A toothed belt runs along the right side of a robot's forearm. It needs a cover that keeps out spatter and comes off for belt work.

Datum: wrist bend axis at x = z = 0; x forward, z up, right side at negative y.
- Forearm: flat seam at y = −80, from x = −394 to a nose of radius 57 about the datum. Its side view, to be carried on smoothly, runs from z = −39 to 83 at x = −323, −18 to 73 at −150 and −55 to 60 at −20.
- Belt pocket: open within x = −385 to 44.5, z = −51 to 68.
- M3 threads, 8 deep, at (x, z): (−317, 73), (−176, 65.5), (−41, 52.5), (49.3, −4), (−64, −20.5), (−194, −12), (−320, −22).
- Pulleys: at (0, 0) and (−292, 42), up to 29 across, reaching y = −91.4.
- No drive load, only knocks; 400 a year.

Because the cover continues a cast, curved skin, it is cast too, in A356 from a sand mould with 2° of draft. A bent sheet could not follow the rounded nose.

It is a shallow shell, 21 mm deep, from the seam to y = −101. The wall is 4 mm, so its inside lies at y = −97 at mid-height. Higher up it curves inward, and clears the top of the rear pulley's rim by about 2 mm. The hollow follows the belt pocket, which leaves a solid rim to bear on the forearm. That rim is the only face milled flat.

Seven M3 screws hold it. Five of the heads are sunk until 4 mm of metal remains under each, so M3 × 10 screws reach 6 mm into the 8 mm threads. At (−317, 73) and (−176, 65.5) the skin curves away, and at that depth the heads' upper edges would stand out along the screw, by over 1 mm and about 0.4 mm, where they could catch. These two counterbores therefore go 2 mm deeper, which leaves 2 mm under the head, and all seven heads lie within the skin. The two screws are M3 × 8, which again reach 6 mm into the thread; an M3 × 10 would run to the thread's end. At the nose, screw and edge lie close together. There the counterbore is opened forward as a notch, so that no thin sliver of metal is left. Paint finishes the outside.

CAD program (build123d, mm):

```python
"""Right tine cover."""

import functools
import math
from bisect import bisect
from collections import namedtuple
from itertools import accumulate
from build123d import *

X, Y, Z = Vector(1, 0, 0), Vector(0, 1, 0), Vector(0, 0, 1)
CUT = Mode.SUBTRACT


def point(axis, h, spot=(0, 0)):
    """The point at h along an axis. A spot is (y, z) across X, (x, z) across Y and (x, y) across Z."""
    u, v = spot
    return Vector(h, u, v) if axis.X else Vector(u, h, v) if axis.Y else Vector(u, v, h)


def facing(origin, way):
    return Plane(origin, x_dir=Y if abs(way.X) > 0.9 else X, z_dir=way)


def across(axis, h):
    """The plane on which spots across that axis are drawn."""
    return facing(point(axis, h), -Y if axis.Y else axis)


def mount(way, h, spot=(0, 0), spin=0):
    """The place of a round piece whose own z points that way."""
    return facing(point(way, h, spot), way).location * Rot(0, 0, spin)


def polar(r, angle, about=(0, 0)):
    return about[0] + r * math.cos(math.radians(angle)), about[1] + r * math.sin(math.radians(angle))


def turn(points, angle, about=(0, 0)):
    """Spots turned about the origin, then moved."""
    c, s = polar(1, angle)
    return [(about[0] + p[0] * c - p[1] * s, about[1] + p[0] * s + p[1] * c, *p[2:]) for p in points]


def oblong(u0, u1, v0, v1, r=0):
    return [(u0, v0, -r), (u1, v0, -r), (u1, v1, -r), (u0, v1, -r)]


def corners(points):
    """A closed outline as (start, end, arc centre or None). A third number breaks that corner: over 0 a chamfer, under 0 a radius."""
    marks = []
    for k, p in enumerate(points):
        here, size = Vector(*p[:2]), p[2] if len(p) > 2 else 0
        back, ahead = ((Vector(*q[:2]) - here).normalized() for q in (points[k - 1], points[(k + 1) % len(points)]))
        half = math.radians(back.get_angle(ahead)) / 2
        leg = size if size >= 0 else -size / math.tan(half)
        marks.append((here + back * leg, here + ahead * leg, here + (back + ahead).normalized() * (-size / math.sin(half)) if size < 0 else None))
    steps = [step for mark, after in zip(marks, marks[1:] + marks[:1]) for step in (mark, (mark[1], after[0], None))]
    return [step for step in steps if (step[1] - step[0]).length > 1e-6]


def outline(points, plane=Plane.XY):
    """The face inside such an outline, on a plane."""
    edges = [Edge.make_line(a, b) if c is None else Edge.make_three_point_arc(a, c + ((a + b) / 2 - c).normalized() * (a - c).length, b) for a, b, c in corners(points)]
    face = Face(Wire(edges))
    return plane * (face if face.normal_at().Z > 0 else -face)


def prism(axis, h0, h1, points):
    return Solid.extrude(outline(points, across(axis, h0)), axis * (h1 - h0))


def wedge(axis, h0, h1, points, draft=1.5):
    """A cast pad, rib or pocket: its outline at h0, narrowing toward h1 by the draft."""
    inset, wound = abs(h1 - h0) * math.tan(math.radians(draft)), sum(p[0] * q[1] - p[1] * q[0] for p, q in zip(points, points[1:] + points[:1]))
    top = []
    for k, p in enumerate(points):
        back, ahead = ((Vector(*q[:2]) - Vector(*p[:2])).normalized() for q in (points[k - 1], points[(k + 1) % len(points)]))
        inward = math.copysign(1, wound * ahead.cross(back).Z)
        shift = (back + ahead) * (inward * inset / abs(ahead.cross(back).Z))
        top.append((p[0] + shift.X, p[1] + shift.Y, *p[2:]))
    return Solid.make_loft([outline(p, across(axis, h)).outer_wire() for p, h in ((points, h0), (top, h1))], ruled=True)


def half_section(profile):
    """The section (radius, height) of a round piece, to revolve about Z."""
    return outline(profile, Plane.XZ)


def turned(profile, axis=Z, spot=(0, 0)):
    return mount(axis, 0, spot) * Solid.revolve(half_section(profile), 360, Axis.Z)


Holes = namedtuple("Holes", "axis mouth end spots d kind through head pitch", defaults=("drill", True, None, 0))
Cut = namedtuple("Cut", "axis top floor points spot d island edge fit", defaults=(None, (0, 0), 0, 0, 0, False))
CLEAR = {3: 3.4, 4: 4.5, 5: 5.5, 6: 6.6, 8: 9, 10: 11, 12: 13.5, 16: 18}
COUNTERBORE = {3: 6.5, 4: 8, 5: 10, 6: 11, 8: 15, 10: 18, 12: 20}
POINT = math.tan(math.radians(20))  # a 140 degree drill point


def passing(axis, mouth, end, spots, m, sunk=0):
    return Holes(axis, mouth, end, spots, CLEAR[m], head=(COUNTERBORE[m], sunk) if sunk else None)


def pilot(h):
    """Diameter and full depth of the drill that goes ahead of a tap or reamer."""
    depth = abs(h.end - h.mouth)
    if h.kind == "tap":
        return round(h.d - h.pitch + 0.01, 1), depth + (0 if h.through else 2 * h.pitch)
    return (h.d - 0.2, depth + (0 if h.through else 1)) if h.kind == "ream" else (h.d, depth)


def removed(f):
    """The solids that a cut or a pattern of holes takes away."""
    if isinstance(f, Cut):
        if f.points:
            return [prism(f.axis, f.top, f.floor, f.points)]
        lead = [(f.d / 2, f.top + math.copysign(f.edge, f.floor - f.top))] * bool(f.edge)
        return [turned([(f.island / 2, f.top), (f.d / 2 + f.edge, f.top), *lead, (f.d / 2, f.floor), (f.island / 2, f.floor)], f.axis, f.spot)]
    (core, deep), depth, way = pilot(f), abs(f.end - f.mouth), math.copysign(1, f.end - f.mouth)
    wall = [(f.head[0] / 2, 0), (f.head[0] / 2, f.head[1]), (f.d / 2, f.head[1])] if f.head else [(f.d / 2, 0)]
    wall += [(f.d / 2, depth)] + [(core / 2, depth), (core / 2, deep)] * (deep > depth)
    profile = [(r, f.mouth + way * s) for r, s in [(0, 0), *wall, (0, deep + (0 if f.through else core / 2 * POINT))]]
    return [turned(profile, f.axis, spot) for spot in f.spots]


def machine(*features):
    """Takes cuts and holes out of the piece that is being built."""
    for kind in (Cut, Holes):
        tools = [solid for f in features if isinstance(f, kind) for solid in removed(f)]
        if tools:
            add(tools, mode=CUT)


def section(x, y0, y1, z0, z1, n, mid, slope):
    """The outline across X at x: y0 to y1 wide at height mid, z0 to z1 high. n (above, below): 2 an ellipse, 6 nearly square. Both halves lean in from mid by slope, the draft."""
    y, half, edges = (y0 + y1) / 2, (y1 - y0) / 2, []
    for high, power in zip((z1 - mid, z0 - mid), n):
        lean = min(slope * abs(high), 0.6 * half)
        turns = [k * math.pi / 400 for k in range(401)]
        rise = [abs(math.sin(t)) ** (2 / power) if 0 < k < 400 else 0 for k, t in enumerate(turns)]
        fine = [(y + (half - lean * r) * math.copysign(abs(math.cos(t)) ** (2 / power), math.cos(t)), mid + high * r) for t, r in zip(turns, rise)]
        run = [0, *accumulate(math.dist(a, b) for a, b in zip(fine, fine[1:]))]
        spots = [(bisect(run, s := run[-1] * k / 14) - 1, s) for k in range(1, 14)]
        points = [fine[0], *([a + (b - a) * (s - run[i]) / (run[i + 1] - run[i]) for a, b in zip(fine[i], fine[i + 1])] for i, s in spots), fine[-1]]
        ways = [Vector(0, -lean, way * high).normalized() * (run[-1] / 14) for way in (1, -1)]
        edges.append(Edge.make_spline([Vector(x, *p) for p in points], ways, parameters=list(range(15)), scale=False))
    return Wire(edges)


def hub(row, depth, about):
    """Rows that close an end as a round hub about "y" or "z", whose axis lies in the given row."""
    x, y0, y1, z0, z1, n, mid = row
    y, out = (y0 + y1) / 2, []
    for f in (0.12, 0.2, 0.3, 0.4, 0.5, 0.6, 0.7, 0.8, 0.87, 0.93, 0.97, 0.99):
        off = math.sqrt(1 - f * f)
        up, down = ((1 - off ** p) ** (1 / p) for p in n)
        fy, up, down = (f, up, down) if about == "z" else (up, f, f)
        out.append((x + depth * off, y + (y0 - y) * fy, y + (y1 - y) * fy, mid + (z0 - mid) * down, mid + (z1 - mid) * up, tuple(2 + (p - 2) * f for p in n), mid))
    return out


def even(rows, count):
    """Rows at even steps, on curves that pass through the given ones and never overshoot them."""
    flat = [(*r[:5], *r[5], r[6]) for r in rows]
    steps = [math.hypot(b[0] - a[0], 2 * max(abs(v - u) for u, v in zip(a[1:5], b[1:5]))) for a, b in zip(flat, flat[1:])]
    rates = [[(v - u) / h for u, v in zip(a, b)] for a, b, h in zip(flat, flat[1:], steps)]
    slopes = [rates[0], *([2 * p * q / (p + q) if p * q > 0 else 0 for p, q in zip(a, b)] for a, b in zip(rates, rates[1:])), rates[-1]]
    out = []
    for i in range(count):
        s, k = i * sum(steps) / (count - 1), 0
        while k < len(steps) - 1 and s > steps[k]:
            s, k = s - steps[k], k + 1
        t, h = s / steps[k], steps[k]
        r = [(1 + 2 * t) * (1 - t) ** 2 * a + t * (1 - t) ** 2 * h * p + t * t * (3 - 2 * t) * b + t * t * (t - 1) * h * q for a, b, p, q in zip(flat[k], flat[k + 1], slopes[k], slopes[k + 1])]
        out.append((*r[:5], (r[5], r[6]), r[7]))
    return out


def body(rows, wall=0, start=None, end=None, draft=1.5, count=40, at=Plane.XY):
    """A smooth solid along X through rows (x, y0, y1, z0, z1, n, mid). start, end: (radius, "y" or "z") adds a hub beyond that row. With wall: the room inside."""
    slope = lambda k, i: (rows[min(k + 1, len(rows) - 1)][i] - rows[max(k - 1, 0)][i]) / (rows[min(k + 1, len(rows) - 1)][0] - rows[max(k - 1, 0)][0])
    laid = [(r[0], *(r[i] + wall * math.hypot(1, slope(k, i)) * (1 if i % 2 else -1) for i in range(1, 5)), r[5] if isinstance(r[5], tuple) else (r[5], r[5]), r[6]) for k, r in enumerate(rows)]
    laid = (hub(laid[0], wall - start[0], start[1]) if start else []) + laid + (hub(laid[-1], end[0] - wall, end[1])[::-1] if end else [])
    return Solid.make_loft([at * section(*r, math.tan(math.radians(draft))) for r in even(laid, count)])


FOREARM_LENGTH = 998  # J3 to the wrist centre
STOCK = 3  # places the first row of the forearm's skin; the stock on this cover's rim is 2
BARREL_FRONT = 194
ROOT_X = BARREL_FRONT + 1 - FOREARM_LENGTH
FORK_HALF = 101
TINE_SEAM = 80
TINE_HUB_R = 57
COVER_BACK = -394
COVER_WALL = 4
FOREARM_ROWS = [(x, -half, half, low, high, n, 0) for x, half, low, high, n in [
    (ROOT_X - 2 * STOCK, 84, -84, 84, 2), (-773, 80, -80, 80, 2), (-748, 72, -72, 72, 2), (-723, 62, -62, 62, 2), (-678, 56, -56, 56, 2), (-608, 54, -54, 54, 2), (-538, 56, -57, 56, 2),
    (-468, 62, -64, 61, 2), (-440, 68, -76, 63, (2.2, 2)), (-412, 82, -81, 72, (3.2, 2.2)), (-385, 96, -80, 83, (5, 2.6)), (-356, 100, -66, 84, (6, 3)), (-323, FORK_HALF, -39, 83, (6, 4)),
    (-290, FORK_HALF, -24, 82, (6, 5)), (-235, FORK_HALF, -19, 79, 6), (-150, FORK_HALF, -18, 73, 6), (-95, FORK_HALF, -21, 68, 6), (-64, FORK_HALF, -29, 65, 6), (-40, FORK_HALF, -46, 62, 6),
    (-20, FORK_HALF, -55, 60, 6), (0, FORK_HALF, -TINE_HUB_R, TINE_HUB_R + 1, 6)]]
FOREARM_ENDS = dict(end=(TINE_HUB_R, "y"), count=64, draft=1.2)
TINE_POCKET = [(-385, -51, -8), (-345, -41, -20), (-326, -8, -20), (-194, -7, -300), (-75, -9, -20), (-44, -22, -10), (-22, -44.5, -40), (44.5, -44.5, -40), (44.5, 44.5, -40), (-41, 47, -30), (-176, 60, -30), (-317, 68, -30), (-385, 66, -8)]
TINE_BOLTS = [(-317, 73), (-176, 65.5), (-41, 52.5), (49.3, -4), (-64, -20.5), (-194, -12), (-320, -22)]


@functools.cache
def forearm_skin():
    return body(FOREARM_ROWS, **FOREARM_ENDS)


def cover_machining(s):
    return {"seam": Cut(Y, s * (TINE_SEAM - 3), s * TINE_SEAM, oblong(COVER_BACK - 30, 90, -100, 110)),
            "nose notch": Cut(Y, s * FORK_HALF, s * (TINE_SEAM + 4), turn(oblong(-3.3, 16, -3.3, 3.3, 3.25), 0, TINE_BOLTS[3])),
            "deep screw holes": passing(Y, s * FORK_HALF, s * TINE_SEAM, TINE_BOLTS[:2], 3, FORK_HALF - TINE_SEAM - 2),  # the skin curves away here; for M3 x 8
            "screw holes": passing(Y, s * FORK_HALF, s * TINE_SEAM, TINE_BOLTS[2:], 3, FORK_HALF - TINE_SEAM - 4)}  # for M3 x 10


@functools.cache
def cover_solid(s):
    """What the forearm's skin has beyond the seam on one side, with stock on its rim."""
    return forearm_skin() & wedge(Y, s * (TINE_SEAM - 2), s * 110, oblong(COVER_BACK + 1, 80, -100, 104), 2)


@functools.cache
def cover_room(s):
    """The hollow over the belt."""
    return body(FOREARM_ROWS[7:], COVER_WALL, **FOREARM_ENDS) & wedge(Y, s * (TINE_SEAM - 2), s * 110, TINE_POCKET, 2)


s = -1

with BuildPart() as cover:
    add(cover_solid(s))
    add(cover_room(s), mode=CUT)
    machine(*cover_machining(s).values())

result = cover.part
```
